The drive arm of a film-peeling roller is pressed onto a hardened sleeve and swings with it; the sleeve turns the roller one way only, through a one-way clutch, and this part carries the sleeve. It stands on a cast aluminium web 3.2 mm thick with a reamed 7 mm hole, and may not project from the web's back. The sleeve has a 4 mm bore and is 10.2 mm long; its lower end should run 0.2 mm above the web, and it needs about 0.2 mm of end play. A loose washer 0.8 thick, held by an M2.5 x 5 screw, retains it. Gear and film forces reach 20 N sideways, 6.3 mm above the web. The motion is a swing of about 22 degrees, four times a second, indoors. 3,000 are needed a year.

A 20 N load on a short, slow journal asks little of the material, so I choose stainless 303, which turns and taps cleanly and needs no finish. Everything is made in one chucking, so seat and journal are concentric.

The seat is 7.04 for a press fit in the 7 mm hole, with a tapered lead-in. It ends flush with the web's back and stands 0.1 above its front. That step is the thrust face, so the sleeve turns on steel rather than on the casting.

The journal is 3.97, which leaves 0.03 in the sleeve. It is 10.4 long, 0.2 more than the sleeve, so the washer can be screwed tight against its end. The M2.5 thread is 5 deep in a 6.5 hole. The hole stops 4 mm short of the web, so the root is solid: 20 x 6.3 = 126 N mm, or about 20 MPa.

The part in CadQuery (millimetres):

```python
"""Peel shaft."""

import cadquery as cq

T = 1.5  # levers and links
PLAY = 0.2
TIGHT = 0.04
PIN_D = 4
SEAT_D = 7
PITCH = {2: 0.4, 2.5: 0.45, 3: 0.5, 4: 0.7}
FAR = 3
LINK_Z = FAR
LEVER_Z = LINK_Z + T + PLAY
PAWL_Z = LEVER_Z + T + PLAY
WEB = PAWL_Z - PLAY
ROLLER_L = 8
FOOT_L = 2
ROLLER_Z = PAWL_Z + FOOT_L + PLAY / 2
WASHER_Z = ROLLER_Z + ROLLER_L + PLAY

seat_r = (SEAT_D + TIGHT) / 2
pin_r = (PIN_D - 0.03) / 2

shaft = (
    cq.Workplane("XZ")
    .polyline(
        [
            (0, FAR - WEB),
            ((SEAT_D - 0.3) / 2, FAR - WEB),
            (seat_r, FAR - WEB + 0.4),
            (seat_r, 0.1),
            (pin_r, 0.1),
            (pin_r, WASHER_Z - WEB),
            (0, WASHER_Z - WEB),
        ]
    )
    .close()
    .revolve(360, (0, 0, 0), (0, 1, 0))
    .faces(">Z")
    .workplane(origin=(0, 0, 0))
    .cboreHole(2.5 - PITCH[2.5], 2.5, 5, 6.5)
)

result = shaft
```
